- Rear half of the insulating housing of a DIN-rail surge protector. Datum: centre of the base, z forward from its rear edge, y across the rail.
- Rail: 35 mm wide, lips 1 mm thick, front face at z = 5. This part holds the +y lip. A latch, 11.4 (x) x 2.8 with its rear face at z = 1.45, slides 2.7 along y at x = 0 to take the other. Its spring box rises to z = 7.25 and rests against this part at y = -28.1.
- Front cover: inside 69.6 x 87.2 mm at z = 0, narrowing 0.55° a side. Its openings to hold this part: 2.4 x 1.8 in both ends at x = ±10.5, lower edge z = 7.15; 5 x 2.6 in both sides at y = ±33.5, lower edge z = 4.75.
- Inside the cover: the cartridge bay's underside is at z = 17.1, its end walls' outer faces at y = ±24.1. Barriers 1.6 thick at x = 0 and ±18 reach back to z = 23.4 at the +y end. A post, 5.6 x 2.6 at x = 0, y = -22.7, reaches back to z = 2.9 and stops the latch's pull.
- Through the cover: a rail notch in both sides, 35.4 wide and up to z = 8; a wire entry at each cage, sill z = 10.4; a blanking panel in the -y end at x = -26, inner face y = -42.45.
- Six steel cages, 12.3 (x) x 8 (y) x 18.2 high, stand at z = 8.4 and rise 8.1: x = ±9, ±27 at y = 34.6; x = 9, 27 at y = -34.6. Each sees 3.5 Nm about z and mustn't turn.
- Copper strips lie at z = 6.6; their risers' outer faces are at y = ±26.3. Four line strips, at the line cages' x, each carry a clip 8 wide at y = 14.5; the earth bar's inner edge is at y = -14.
- -40 to +70 °C; flame-retardant.
- 100,000 a year; keep the tool simple.

The cages' torque and a simple tool settle this part. It is injection moulded in PC-ABS V0, in a two-part mould without slides.

Each cage stands in a pocket with 0.16 mm of room at its sides, measured where they rise straight from the foot's bends, and 0.15 mm at its ends, measured in the seat under its foot. Draft opens the pocket to 0.30 and 0.35 mm at its top. Neighbouring pockets are tied together up to z = 23, so a screwdriver's torque spreads over the row. Two buttresses support the one pocket side at the earth end that the cover doesn't back.

The rail recess is 35.4 mm wide. Three hooks, 6 mm wide, reach 2 mm behind the lip and leave a 1.3 mm slot for its 1 mm thickness. A hook is an undercut, so the floor has a window above each, through which the mould forms it. Two guides carry the latch, and their inward lips are formed the same way.

The trough ends at y = ±26.5, 0.2 mm behind the copper risers, and stops them sliding outward. Eight ramped barbs catch about 0.5 mm in the cover's openings.

CAD program (build123d, mm):

```python
"""Lower body."""

from math import radians, tan
from build123d import *

DRAFT = 0.55
SHUT_OFF = 3
FIT = 0.1
SLIDE = 0.15
PLAY = 0.2
PITCH = 18
POLES = [PITCH * (i - 1.5) for i in range(4)]
EARTHS = POLES[2:]
LENGTH = 90
SHOULDER = 48
WALL = 1.4
BAY = 45.3
BAY_FLOOR = 18.5
SCREW_Y = 34.6
TERMINALS = [(x, SCREW_Y) for x in POLES] + [(x, -SCREW_Y) for x in EARTHS]
ENTRY_MOUTH = (10, 11)
SILL = 10.4
ENTRY = (8.3, 8.3)
PORT = (13, 6.3)
PORT_X = -26
PANEL_T = 1.55
PANEL_FLANGE = 1
END_SNAP, END_SNAP_X, SIDE_SNAP, SIDE_SNAP_Y, BARB = (2.4, 1.8), 10.5, (5, 2.6), 33.5, 0.7
BODY = (69.2, 86.7)
WAY, POCKET_TOP, POCKET_SIDE, POCKET_END, TIE_TOP, BUTTRESS = 8.4, 26, 1.7, 2.8, 23, 7
RAIL_Z, RAIL_HALF, RAIL_SLOT, HOOK, HOOK_W, FOOT_H = 5, 17.7, 1.3, 2, 6, 3
TROUGH, TROUGH_Z, DECK_UNDER, DECK = (65, 53), 6.6, 7.4, 9.2
STEP_Y = TROUGH[1] / 2 + 1.6
GUIDE_T, LIP, LIP_Y = 1.8, (1.4, 4.6, 1.1), (-20.3, -35.5)
LATCH_W = 11.4
LATCH_Z = 1.45
GUIDE_X = LATCH_W / 2 + SLIDE
STOP = (5.6, 2.6)
STOP_Y = -22.7
LEDGES = [(x, RAIL_HALF - HOOK / 2, RAIL_Z - RAIL_SLOT, (HOOK_W, HOOK, FOOT_H - RAIL_SLOT)) for x in (-PITCH, 0, PITCH)]
LEDGES += [(side * (GUIDE_X + FIT - LIP[0] / 2), y, LATCH_Z - PLAY, LIP) for y in LIP_Y for side in (-1, 1)]
LINE_FOOT = 10.5
EARTH_FOOT = 14
RISER_Y = 25.7
CAGE_T = 2
CAGE_R = 1
CAGE_L = 8
CAGE_W, CAGE_Z = ENTRY[0] + 2 * CAGE_T, SILL - CAGE_T  # open, its floor is level with the entry's sill
WEB = 1.2


def span(u0, u1, v0, v1, mode=Mode.ADD):
    """A rectangle in the current sketch, from edge to edge."""
    with Locations(((u0 + u1) / 2, (v0 + v1) / 2)):
        Rectangle(abs(u1 - u0), abs(v1 - v0), mode=mode)


def outline(points, mode=Mode.ADD):
    """A polygon in the current sketch."""
    area = sum(a[0] * b[1] - a[1] * b[0] for a, b in zip(points, points[1:] + points[:1]))
    Polygon(*(points if area > 0 else points[::-1]), align=None, mode=mode)


def outward():
    """Each terminal's place across the base, turned so that its wire comes from +y."""
    return [Location((x, 0, 0), 0 if y > 0 else 180) for x, y in TERMINALS]


def barbs(plane, face, z, window):
    """Two opposite snap barbs for windows of that size: a ramp above, a square catch below."""
    with BuildPart() as pair:
        with BuildSketch(plane):
            outline([(face - PLAY, z), (face + BARB, z), (face + BARB, z + 0.4), (face - PLAY, z + window[1] - PLAY)])
            mirror(about=Plane.YZ)
        extrude(amount=window[0] / 2 - PLAY, both=True)
    return pair.part


def blocks(poles, half, y0, y1, top, draft=DRAFT):
    """A drafted block on the lower body at each of those poles."""
    with BuildPart() as row:
        with BuildSketch(Plane.XY.offset(RAIL_Z)):
            with Locations([(x, 0) for x in poles]):
                span(-half, half, y0, y1)
        extrude(amount=top - RAIL_Z, taper=draft)
    return row.part


def pockets(poles):
    """A row of pockets, tied into one block, that takes the screwdriver's torque and push"""
    x, y = CAGE_W / 2 + FIT, CAGE_L / 2 + SLIDE
    with BuildPart() as walls:
        add(blocks(poles, WAY / 2 + POCKET_END, BAY / 2 + WALL + PLAY, BODY[1] / 2, POCKET_TOP))
        add(blocks(poles, x + POCKET_SIDE, SCREW_Y - y - POCKET_END, SCREW_Y + y + POCKET_END, POCKET_TOP))
        add(blocks(poles, WAY / 2, 0, LENGTH / 2, POCKET_TOP, -DRAFT), mode=Mode.SUBTRACT)
        add(blocks(poles, x, SCREW_Y - y, SCREW_Y + y, POCKET_TOP, -DRAFT), mode=Mode.SUBTRACT)
        add(blocks([0], BODY[0] / 2, 0, LENGTH / 2, SHOULDER), mode=Mode.INTERSECT)
        with BuildSketch(Plane.XY.offset(RAIL_Z)):  # ties
            with Locations([(pole + PITCH / 2, SCREW_Y) for pole in poles[:-1]]), GridLocations(0, 2 * y + POCKET_END, 1, 2):
                Rectangle(PITCH - 2 * x - POCKET_SIDE, POCKET_SIDE)
        extrude(amount=TIE_TOP - RAIL_Z, taper=DRAFT)
    return walls.part


def ledge_windows():
    """The mould reaches each ledge through a window in the floor."""
    with BuildPart() as windows:
        for x, y, top, size in LEDGES:
            for z in top, DECK:
                with BuildSketch(Plane((x, y, z))):
                    Rectangle(*[side + 2 * (z - top) * tan(radians(SHUT_OFF)) for side in size[:2]])
            loft(ruled=True)
    return windows.part


with BuildPart() as body:
    with BuildSketch(Plane.XY.offset(RAIL_Z)):
        Rectangle(*BODY)
    extrude(amount=DECK - RAIL_Z, taper=DRAFT)
    with BuildSketch(Plane.XY.offset(TROUGH_Z)):
        Rectangle(*TROUGH)  # its ends stand behind the terminals' risers, and keep them from sliding outward
    extrude(amount=DECK, mode=Mode.SUBTRACT)
    add([pockets(POLES), pockets(EARTHS).mirror(Plane.XZ)])
    with BuildPart():  # barriers round the line clips
        add(blocks(POLES, WAY / 2 + WALL, LINE_FOOT - PLAY - WALL, RISER_Y, BAY_FLOOR - WALL))
        add(blocks(POLES, WAY / 2, LINE_FOOT - PLAY, SCREW_Y, BAY_FLOOR, -DRAFT), mode=Mode.SUBTRACT)
    with BuildSketch(Plane.XY.offset(RAIL_Z)):  # buttresses of the one pocket side that the cover doesn't back
        with Locations((EARTHS[0] - CAGE_W / 2 - WALL, -SCREW_Y)), GridLocations(0, CAGE_L + POCKET_END, 1, 2):
            span(-BUTTRESS, 0, -POCKET_SIDE / 2, POCKET_SIDE / 2)
    extrude(amount=TIE_TOP - RAIL_Z, taper=DRAFT)
    with BuildSketch(Plane.XY.offset(DECK_UNDER)):  # cored under the decks
        span(-TROUGH[0] / 2, TROUGH[0] / 2, STEP_Y, LENGTH / 2)
        mirror(about=Plane.XZ)
    extrude(amount=-DECK_UNDER, mode=Mode.SUBTRACT)
    with BuildSketch(Plane.XY.offset(CAGE_Z)):  # seats of the open cages
        with Locations(TERMINALS):
            Rectangle(CAGE_W - CAGE_R, CAGE_L + 2 * SLIDE)
    extrude(amount=DECK - CAGE_Z, mode=Mode.SUBTRACT)
    with BuildSketch(Plane.XY.offset(RAIL_Z)):  # this hole backs the cover's stop post
        with Locations((0, STOP_Y)):
            Rectangle(STOP[0] + PLAY, STOP[1] + PLAY)
    extrude(amount=TROUGH_Z - RAIL_Z, mode=Mode.SUBTRACT)
    with BuildSketch(Plane.XY.offset(DECK - PLAY)):  # sills of the wire entries
        with Locations(outward()):
            span(-ENTRY_MOUTH[0] / 2, ENTRY_MOUTH[0] / 2, SCREW_Y + CAGE_L / 2 + 2 * PLAY, BODY[1] / 2 - 0.1)
    extrude(amount=SILL - DECK + PLAY)
    with BuildSketch(Plane.XY.offset(TROUGH_Z)):  # rib along the earth bar
        span(POLES[0], POLES[-1], PLAY - EARTH_FOOT, PLAY + WEB - EARTH_FOOT)
    extrude(amount=DECK - TROUGH_Z)
    with BuildSketch(Plane.XY.offset(DECK - PLAY)):  # rib behind the blanking panel, tapered to lead it in
        with Locations((PORT_X, PANEL_T + PANEL_FLANGE + FIT + WEB - LENGTH / 2)):
            Rectangle(PORT[0] - 3, 2 * WEB)
    extrude(amount=3, taper=15)
    with BuildSketch(Plane.XY.offset(RAIL_Z)):  # edges of the rail recess
        span(-TROUGH[0] / 2, TROUGH[0] / 2, RAIL_HALF, RAIL_HALF + WALL)
        mirror(about=Plane.XZ)
        span(-GUIDE_X - 0.5, GUIDE_X + 0.5, -LENGTH / 2, 0, Mode.SUBTRACT)
    extrude(amount=-FOOT_H)
    with BuildPart():  # latch guides
        with BuildSketch(Plane.XY.offset(DECK_UNDER)):
            span(GUIDE_X, GUIDE_X + GUIDE_T, PLAY - BODY[1] / 2, -RAIL_HALF - PLAY)
            mirror(about=Plane.YZ)
        extrude(amount=LATCH_Z - PLAY - LIP[2] - DECK_UNDER, taper=DRAFT)
        with BuildSketch(Plane.XY.offset(TROUGH_Z)):
            Rectangle(*TROUGH)
        extrude(amount=DECK, mode=Mode.SUBTRACT)
    for x, y, top, size in LEDGES:
        with Locations((x, y, top - size[2] / 2)):
            Box(*size)
    add(ledge_windows(), mode=Mode.SUBTRACT)
    with BuildSketch(Plane.XY.offset(RAIL_Z)):  # gate pad, in the cover's rail notch
        span(BODY[0] / 2 - WALL, BODY[0] / 2 + BARB, -WALL, WALL)
    extrude(amount=WALL)
    for side in -1, 1:
        add(barbs(Plane.YZ.offset(side * END_SNAP_X), BODY[1] / 2, DECK_UNDER, END_SNAP))
        add(barbs(Plane.XZ.offset(side * SIDE_SNAP_Y), BODY[0] / 2, RAIL_Z, SIDE_SNAP))

result = body.part
```
